Mains and control gear in a glue machine needs a mounting plate that also encloses it against drips, with two screwed lids in front. From the mounting face's centre (x right, y up), M5 screws hold it to two posts at x ±390.5, y −240 and 180. M4 threads take a rail at y 170 (x −367, −243, 57) and units at x −200, −130 and −60 (y ±58), 30 and 120 (y −66, 76), 220 (y ±54), 165 (y 114, 226), −270 (y −233.5, −106.5) and −40 (y −224.5, −115.5). A board stands on M3 at x 107, 190 and 273, y −200 and −140, and an earth stud at (−360, 20). The tallest unit reaches 117 mm; all weigh 6 kg. Cables leave 30 mm off the face: right through 32 mm grommets at y ±232, −89 and 95, left through M16 glands at y 95 and 232. It enters end on through a 350 x 585 mm opening.

Plate and enclosure are one folded box of 1.5 mm galvanised sheet, so drips meet no joint between plate and walls. The zinc stays bare. Paint would insulate the earth stud and the lids' screws.

The face is 820 x 520 mm, which puts the post screws just inside the side walls. The walls stand 120 mm high and clear the 117 mm unit. Top and bottom walls end in 20 mm lips turned outward. They take the lids' M4 screws without covering any of the space inside. Over the lips the box is 560 mm high, so it passes the 585 mm opening end on.

The walls stop short of each other at the corners, so each can be folded without touching the next. The slits at the two upper corners need sealing against drips.

Pressed-in nuts give the screwed-on units their threads, so a fitter can change one from the front. The grommets' and gland holes are cut in the side walls before folding.

The part in CadQuery (millimetres):

```python
"""Backplate."""

import cadquery as cq

CLEARANCE = {3: 3.4, 4: 4.5, 5: 5.5, 6: 6.6}
CLINCH = {3: (4.2, 6.3, 1.5), 4: (5.4, 7.9, 2), 5: (6.4, 8.7, 2)}  # self-clinching nuts: hole, body and its height
BUNDLE_WAY = 32
GLAND_HOLE = 16.5
SHEET = 1.5
GANTRY_W = 1005
BAY_X = GANTRY_W / 2
BEARER_X = (112, BAY_X, 893)
BACKPLATE_T, BACKPLATE_SIZE, PANEL_DEPTH, PANEL_LIP = SHEET, (820, 520), 120, 20
PANEL_Z = 440
PANEL_WAYS = [(y, 30) for y in (-232, -89, 95, 232)]  # a grommet in the right wall for each loom
PANEL_GLANDS = PANEL_WAYS[2:]  # for the pendant and the mains
PANEL_LIDS = (-BACKPLATE_SIZE[0] / 4, BACKPLATE_SIZE[0] / 4)
DIN_RAIL = (-155, 170)
PLATE_UNITS = {  # w, h, d and where each copy stands
    "Axis driver": (34, 104, 76, [(-200, 0), (-130, 0), (-60, 0)]),
    "Pump driver": (52, 130, 97, [(30, 5), (120, 5)]),
    "Mixer driver": (60, 96, 30, [(220, 0)]),
    "Motion card": (160, 100, 30, [(165, 170)]),
    "Drive supply": (215, 115, 50, [(-270, -170)]),
    "Logic supply": (159, 97, 30, [(-40, -170)]),
}
BOARD = (190, -170)
BOARD_SIZE = (176, 70)
BACKPLATE_SCREWS = [(x - BAY_X, z - PANEL_Z) for x in BEARER_X[::2] for z in (200, 620)]
DIN_SCREWS = [(DIN_RAIL[0] + x, DIN_RAIL[1]) for x in (-212, -88, 212)]
BOARD_SCREWS = [
    (BOARD[0] + x, BOARD[1] + y)
    for x in (0, 5 - BOARD_SIZE[0] / 2, BOARD_SIZE[0] / 2 - 5)
    for y in (-30, 30)
]
PANEL_LID_SCREWS = [
    (lid + x, side * (BACKPLATE_SIZE[1] + PANEL_LIP) / 2)
    for lid in PANEL_LIDS
    for x in (-170, 170)
    for side in (-1, 1)
]
PANEL_EARTH = (-360, 20)
PANEL_EARTH_D = 4

# The two screws in the ears of each unit on the backplate
UNIT_SCREWS = [
    (x, y + side * (h / 2 + 6))
    for _, h, _, places in PLATE_UNITS.values()
    for x, y in places
    for side in (-1, 1)
]

x, y = (size / 2 for size in BACKPLATE_SIZE)
back, rim = -BACKPLATE_T, PANEL_DEPTH - BACKPLATE_T
inner, outer = SHEET, 2 * SHEET  # bend radii

# Floor with the top and bottom walls and their lips
lipped = (
    cq.Workplane("YZ")
    .moveTo(0, back)
    .lineTo(y - outer, back)
    .tangentArcPoint((outer, outer))
    .lineTo(y, rim - inner)
    .tangentArcPoint((inner, inner))
    .lineTo(y + PANEL_LIP, rim)
    .lineTo(y + PANEL_LIP, PANEL_DEPTH)
    .lineTo(y + inner, PANEL_DEPTH)
    .tangentArcPoint((-outer, -outer))
    .lineTo(y - SHEET, back + outer)
    .tangentArcPoint((-inner, -inner))
    .lineTo(0, 0)
    .close()
    .extrude(x - 3.5, both=True)
    .mirror("XZ", union=True)
)

# Floor with the left and right walls
walled = (
    cq.Workplane("XZ")
    .moveTo(0, back)
    .lineTo(x - outer, back)
    .tangentArcPoint((outer, outer))
    .lineTo(x, PANEL_DEPTH)
    .lineTo(x - SHEET, PANEL_DEPTH)
    .lineTo(x - SHEET, back + outer)
    .tangentArcPoint((-inner, -inner))
    .lineTo(0, 0)
    .close()
    .extrude(y - 3.5, both=True)
    .mirror("YZ", union=True)
)

plate = lipped.union(walled)

# Looms and glands in the side walls
plate = (
    plate.copyWorkplane(cq.Workplane("YZ", origin=(x, 0, 0)))
    .pushPoints(PANEL_WAYS)
    .hole(BUNDLE_WAY, BACKPLATE_T)
    .copyWorkplane(cq.Workplane("YZ", origin=(BACKPLATE_T - x, 0, 0)))
    .pushPoints(PANEL_GLANDS)
    .hole(GLAND_HOLE, BACKPLATE_T)
)

# Screws, self-clinching nuts and the earth stud in the floor
for d, points in (
    (CLEARANCE[5], BACKPLATE_SCREWS),
    (CLINCH[4][0], DIN_SCREWS + UNIT_SCREWS),
    (PANEL_EARTH_D, [PANEL_EARTH]),
    (CLINCH[3][0], BOARD_SCREWS),
):
    plate = plate.copyWorkplane(cq.Workplane("XY")).pushPoints(points).hole(d, BACKPLATE_T)

# Self-clinching nuts for the lids in the lips
plate = (
    plate.copyWorkplane(cq.Workplane("XY", origin=(0, 0, PANEL_DEPTH)))
    .pushPoints(PANEL_LID_SCREWS)
    .hole(CLINCH[4][0], SHEET)
)

result = plate
```
